Each arm tip of a small quadcopter needs a soft shoe that takes crash blows and serves as a landing foot. Four per craft, 800 a year.

The arm is 5 mm thick. From the motor axis, outward and sideways, its tip has these corners (radius in brackets), mirrored about the centre line: -15, 5.3 (22); -5.5, 10.2 (4); 0, 8.4 (3); 10.8, 11.5 (1.5); 13, 8 (1.5); 5.6, 0 (5). The motor sits on the top face, which must stay bare.

Four M3 × 10 screws on a 16 mm circle, at 45 degrees to the arm, come from below through shoe and arm. They need 3 mm of thread in the motor; their heads are 5.7 mm across. The motor has a 6 mm hole in its middle to keep open.

The craft's next lowest point is 4.6 mm below the arm's underside. The shoe must also stay on before a motor is fitted.

A foot that is stretched on and struck often wants a rubbery material, and 800 a year justify a mould: TPU, injection moulded.

The pocket copies the arm's tip, 0.25 mm smaller all round, so the shoe holds on the horns by its own stretch. A small lead-in at the mouth helps it on. There is 2 to 4 mm of TPU beside the horns and 6 to 8 mm beyond their ends, where blows land.

The sole is 5 mm thick and so stands 0.4 mm below the craft's next lowest point. Wells 6 mm wide and 3 mm deep sink the screw heads. The 2 mm left under each head plus 5 mm of arm leave the 3 mm of thread that the motor needs. The two inner wells open to the side. The heads press on TPU, which creeps, so the screws lose part of their clamp and, if driven dry, could shake loose in flight. They therefore go into the motor with medium-strength threadlocker, a drop on the last 3 mm of each thread. It keeps them from turning but doesn't bring back the lost clamp, and they can still be undone with a hand key to change a motor; they then need a fresh drop. As the owner fits the motor after the shoe, the craft's fitting instructions must call for the threadlocker.

The shoe is widest at the pocket's floor and tapers both ways from there. The mould parts at that level, and both halves draw without slides.

CAD program (FreeCAD, mm):

```python
"""Arm guard. Origin on the motor axis, level with the arm's top face; x (u) runs outward along the arm, y (v) across it, z up."""

import math
import FreeCAD as App
import Part
from FreeCAD import Vector

ARM_T = 5
M3_PRINTED = 3.4
LEAD_IN = 0.4
MOTOR_PCD, MOTOR_BORE = 16, 6  # motor face: four M3 on a 16 mm circle
SHANK_HALF = 5.3
PAD = [(-15, SHANK_HALF, 22), (-5.5, 10.2, 4), (0, 8.4, 3), (10.8, 11.5, 1.5), (13, 8, 1.5), (5.6, 0, 5)]
GUARD_H = 10
GUARD_GRIP = 0.25  # the pocket is stretched over the horns by so much a side
GUARD_SECTIONS = {
    0: [(0.6, 0), (0.6, 11.4, 0.4), (8, 12.6, 10), (15.2, 15.2, 2), (18.8, 10, 2), (9.6, 0, 7)],
    -2: [(0.5, 0), (0.5, 12, 0.4), (8, 13.1, 10), (16.1, 16.8, 2.5), (20.2, 10.4, 2.5), (10.4, 0, 7)],
    -ARM_T: [(0.4, 0), (0.4, 12.1, 0.4), (8, 13.2, 10), (16.2, 17, 2.5), (20.4, 10.4, 2.5), (10.6, 0, 7)],
    -GUARD_H: [(0.6, 0), (0.6, 10.2, 0.4), (8, 11.2, 10), (14.6, 13.6, 1.5), (17.4, 9.8, 1.5), (8.2, 0, 7)]}
SOLE_SECTIONS = {-ARM_T: [(-11.2, 0), (-11.2, 6, 3), (-6, 9.9, 4), (2, 8.2, 0.5), (2, 0)],
                 -ARM_T - 1: [(-11.1, 0), (-11.1, 5.9, 3), (-6, 9.8, 4), (2, 8.1, 0.5), (2, 0)],
                 -GUARD_H: [(-8, 0), (-8, 4.4, 1.5), (-5.4, 7.4, 2), (2, 8, 0.5), (2, 0)]}
# the motors' screws take threadlocker, as the TPU under their heads creeps
MOTOR_HEAD_D, MOTOR_HEAD_DEPTH = 6, 3  # wells for the heads of the motors' M3x10 screws, the inner two open to the side


def four(x, y):
    return [(x, y), (-x, y), (-x, -y), (x, -y)]


def mirrored_v(half):
    """A whole outline from its half at v >= 0."""
    return [*half, *[(c[0], -c[1], *c[2:]) for c in reversed(half) if c[1]]]


def outline(corners):
    """A wire of lines and tangent arcs; a corner that lies on a straight run is passed over."""
    points = [Vector(c[0], c[1], 0) for c in corners]
    turns = []
    for k, (corner, p) in enumerate(zip(corners, points)):
        back, on = (points[k - 1] - p).normalize(), (points[(k + 1) % len(points)] - p).normalize()
        half = back.getAngle(on) / 2
        radius = corner[2] if len(corner) > 2 else 0
        if half < math.pi / 2 - 1e-6:
            reach = radius / math.tan(half)
            turns.append((p + back * reach, p + (back + on).normalize() * (radius / math.sin(half) - radius), p + on * reach, radius))
    edges = []
    for (start, crown, end, radius), following in zip(turns, turns[1:] + turns[:1]):
        if radius:
            edges.append(Part.Arc(start, crown, end).toShape())
        edges.append(Part.LineSegment(end, following[0]).toShape())
    return Part.Wire(edges)


def stacked(sections):
    """A faceted body through half sections at their heights."""
    return Part.makeLoft([outline(mirrored_v(half)).translated(Vector(0, 0, z)) for z, half in sections.items()], True, True)


MOTOR_HOLES = four(MOTOR_PCD / 8 ** 0.5, MOTOR_PCD / 8 ** 0.5)

shoe, sole = stacked(GUARD_SECTIONS), stacked(SOLE_SECTIONS)
rim = outline(mirrored_v([(-30, 0), (-30, SHANK_HALF), *PAD]))
pocket = Part.makeLoft([rim.makeOffset2D(by).translated(Vector(0, 0, z))
                        for z, by in ((0, LEAD_IN / 2), (-2 * LEAD_IN, -GUARD_GRIP), (-ARM_T, -GUARD_GRIP))], True, True)
guard = shoe.fuse(sole).cut(pocket)

guard = guard.cut(Part.makeCylinder(MOTOR_BORE / 2, GUARD_H, Vector(0, 0, -GUARD_H)))
for u, v in MOTOR_HOLES:
    guard = guard.cut(Part.makeCylinder(M3_PRINTED / 2, GUARD_H, Vector(u, v, -GUARD_H)))
    guard = guard.cut(Part.makeCylinder(MOTOR_HEAD_D / 2, MOTOR_HEAD_DEPTH, Vector(u, v, -GUARD_H)))
for u, v in MOTOR_HOLES[1:3]:
    slot = Part.makeBox(MOTOR_PCD, MOTOR_HEAD_D, MOTOR_HEAD_DEPTH, Vector(MOTOR_PCD / 2, -MOTOR_HEAD_D / 2, -GUARD_H))
    guard = guard.cut(slot.rotated(Vector(0, 0, 0), Vector(0, 0, 1), math.degrees(math.atan2(v, u))))

result = guard.removeSplitter()
Part.show(result)
```
